Each of a gripper's two fingers ends in one of these. It reaches down beside a carrier box and holds two pads that hook into the box's groove. 120 a year.

Sizes are from the middle of the mounting screws: down, and to each side.

- Above: a finger arm with a face 52 wide, from 4.5 above to 4.5 below, and M4 threads at ±16.
- Below: two pads, 30 wide and centred at ±58, seated 156.5 down. Each has two M3 countersunk screws, ±8 from its middle, pointing up.
- The box is 114 deep between the two fingers and rises 40 above the pads' top. When gripped, its side is 4 mm from the inner face of your part.

The jaw squeezes with 61 N at the pads, and a whole 5 kg box may briefly hang on one finger. The arm has to swing this mass at its far end, so keep it light. People work nearby.

The load arrives at two points 116 apart, so I use a flat plate with two legs: 146 wide and 161 high, in 8 mm 6061-T6. The legs are 30 wide like the pads, and a 52 mm deep bar joins them at the top. 8 mm also gives the pads' M3 threads metal on both sides.

Nine windows take about 130 g out of each frame. The weakest place is the top of the legs, where 12 mm of each is left. 61 N at 112 mm below makes 6.8 N m there, on 256 mm³, so 27 MPa. Even if the whole finger were as thin as that, the pads would give only 1.1 mm, which the jaw takes up as it closes. A 5 kg box that hangs on this finger alone adds 49 N at 65 mm, from the plate's middle to the box's. That is 3.2 N m more, so 39 MPa in all, and 6061-T6 yields at about 275.

A flat part with many windows is a laser job, with corners of 4 and 5 mm. The holes are drilled in a jig, and tumbling takes off the sharp edges that a hand could meet.

The model, in build123d:

```python
"""Finger frame. z points up; the middle of the mounting screws is at y = 0, z = -230.5, and the inner face at x = 52."""

from build123d import *

PITCH = {3: 0.5, 4: 0.7, 5: 0.8, 6: 1, 8: 1.25, 10: 1.5}
CLEAR = {3: 3.4, 4: 4.5, 5: 5.5, 6: 6.6, 8: 9, 10: 11}
FINGER_X, FINGER_T, FINGER_W, FINGER_Z, FINGER_LEG, FINGER_BAR = 52, 8, 146, (-387, -226), 30, 52
FINGER_SCREW_Y = 16
DOWN = (Align.CENTER, Align.CENTER, Align.MAX)
CUT = Mode.SUBTRACT
FLIP = Rot(180, 0, 0)


def block(x, y, z, mode=Mode.ADD, r=0, axis=Axis.Z):
    """A box between two values on each axis; r rounds its edges along the axis."""
    lo = [min(v) for v in (x, y, z)]
    box = Solid.make_box(*(max(v) - min(v) for v in (x, y, z)), Plane(lo))
    add(box.fillet(r, box.edges().filter_by(axis)) if r else box, mode=mode)


def both(size, middle=0):
    return middle - size / 2, middle + size / 2


def turned(*corners, mode=Mode.ADD):
    """Revolves a section about z. A corner is (diameter, z), or (diameter, z, chamfer); a negative chamfer is a radius."""
    with BuildSketch(Plane.XZ) as section:
        Polygon(*[(c[0] / 2, c[1]) for c in corners], align=None)
        for d, z, size in (c for c in corners if len(c) == 3):
            corner = section.vertices().sort_by_distance((d / 2, z))[0]
            chamfer(corner, size) if size > 0 else fillet(corner, -size)
    add(Solid.revolve(section.sketch.face(), 360, Axis.Z), mode=mode)


def plate(corners, z, thickness, mode=Mode.ADD, plane=Plane.XY):
    """Extrudes an outline; a corner is (x, y) or (x, y, radius)."""
    with BuildSketch() as outline:
        Polygon(*[c[:2] for c in corners], align=None)
        for x, y, r in (c for c in corners if len(c) == 3):
            fillet(outline.vertices().sort_by_distance((x, y))[0], r)
    add(Solid.extrude(plane.offset(z) * outline.sketch.face(), plane.z_dir * thickness), mode=mode)


def holes(places, d, depth):
    """Holes down the -z of each place."""
    with Locations(*places):
        Cylinder(d / 2, depth, align=DOWN, mode=CUT)


def tapped(places, m, depth):
    """Blind threads, drilled three pitches deeper."""
    core, deep = round(m - PITCH[m], 1), depth + 3 * PITCH[m]
    with Locations(*places):
        turned((0, 0), (m, 0), (m, -depth), (core, -depth), (core, -deep), (0, -deep - 0.3 * core), mode=CUT)


def grid(xs, ys, z, flip=False):
    return [Pos(x, y, z) * (FLIP if flip else Pos()) for x in xs for y in ys]


def pair(v):
    return -v, v


def facing(way, *points):
    """Places at the points, with their z along the way."""
    return [Location(Plane(p, z_dir=way)) for p in points]


FINGER_ARM_Z = (FINGER_Z[1] - 9, FINGER_Z[1])


def finger_screws(x):
    return facing((1, 0, 0), *[(x, y, sum(FINGER_ARM_Z) / 2) for y in pair(FINGER_SCREW_Y)])


def pad_screws(z):
    return grid([FINGER_X + FINGER_T / 2], [s * ((FINGER_W - FINGER_LEG) / 2 + y) for s in (-1, 1) for y in pair(8)], z, True)


low, top = FINGER_Z
y, inner, bar, across = FINGER_W / 2, FINGER_W / 2 - FINGER_LEG, top - FINGER_BAR, (FINGER_X, FINGER_X + FINGER_T)
with BuildPart() as frame:
    half = [(y, top, 4), (y, low), (inner, low), (inner, bar, 5)]
    plate([*half, *[(-c[0], *c[1:]) for c in half[::-1]]], FINGER_X, FINGER_T, plane=Plane.YZ)
    for middle in (-46, 0, 46):
        block(across, both(37, middle), (bar + 8, top - 14), CUT, r=4, axis=Axis.X)
    for s in (-1, 1):
        for k in range(3):
            block(across, both(FINGER_LEG - 12, s * (y + inner) / 2), (bar - 32 * k - 25, bar - 32 * k), CUT, r=4, axis=Axis.X)
    holes(finger_screws(across[1]), CLEAR[4], FINGER_T)
    tapped(pad_screws(low), 3, 7)

result = frame.part
```
